If its control fails, a robot's shoulder must be stopped by a fixed block on the joint's bearing. Heights are from the bearing's outer face, radii from its axis.

1. Outer ring: two M5 screw holes at radius 52.5 mm, 45° apart, with counterbores 9.5 across and 5.4 deep. The screws pass through to the casing.
2. The inner ring and seal, inside radius 43.1, turn level with that face and must not be touched.
3. A hub turns inside radius 39, up to height 5.
4. Above that, the link's channel leaves radii 40.3 to 60.7 and a roof at 20.
5. Urethane pads in the channel, at heights 10 to 20, strike the block midway between the screws, at radius 48.5. Allow 6 kN from either side.
6. What they strike may be 15 mm long along the travel at most.

Yearly quantity: 1,500, one per robot.

Two M5 screws clamp with about 20 kN, which holds only some 3 kN by friction, so the block stands on two pegs, 9.4 mm across and 3 high, in the bearing's counterbores. With the screw holes taken out they have 91 mm² between them: 66 MPa.

The foot is a bar with round ends, 14 mm wide and 8 high above the bearing, and the screw heads are sunk flush in it. A round post, 13 mm across, rises to 19 and clears the roof by 1 mm. The pads push on average 6.5 mm above its root, so it bends with 32 × 6,000 × 6.5 / (π × 13³) = 181 MPa. I choose 42CrMo4, hardened and tempered tough, which leaves a wide margin for shock.

The outline is laser-cut from 22 mm plate; pegs and post are milled. The underside is cut back 0.5 mm inside radius 44, so the block rests on the outer ring only.

CAD program (OpenSCAD, mm):

```openscad
// J2 stop block. z = 0 is at the lower ends of the pegs, 3 mm below the bearing's outer face; the bearing's axis is x = y = 0.

$fn = 96;
eps = 0.01;

clear = 5.5;  // ISO 273, M5

// bearing
pitch_d = 85;
outer_pcd = 105;
screw = 5;
head = 9.5;

stop_w = 14;
stop_t = 22;
stop_peg = 3;
stop_foot = 8;
stop_relief = 0.5;  // depth of the cut that keeps the block off the bearing's inner ring and seal

// The radius at which it stands, between two screws of the bearing, and its diameter.
r = outer_pcd / 2 * cos(22.5);
post = stop_w - 1;

foot_y = outer_pcd / 2 * sin(22.5);
shoulder = stop_peg + stop_foot;

module at_feet() {
    for (y = [-foot_y, foot_y])
        translate([r, y, 0])
            children();
}

// Its two pegs stand in counterbores of the bearing, so that the screws take no shear.
module stop_block() {
    difference() {
        union() {
            at_feet()
                cylinder(d = head - 0.1, h = stop_peg + 1);
            translate([0, 0, stop_peg])
                linear_extrude(stop_foot)
                    hull()
                        at_feet()
                            circle(d = stop_w);
            translate([r, 0, shoulder - 1])
                cylinder(d = post, h = stop_t - shoulder + 1);
        }

        // relief over the inner ring and seal
        translate([0, 0, stop_peg - eps])
            cylinder(d = pitch_d + 3, h = stop_relief + eps, $fn = 360);

        // screw holes and seats for their heads
        at_feet() {
            translate([0, 0, -eps])
                cylinder(d = clear, h = shoulder + 2 * eps);
            translate([0, 0, shoulder - screw])
                cylinder(d = head - 0.5, h = screw + eps);
        }
    }
}

stop_block();
```
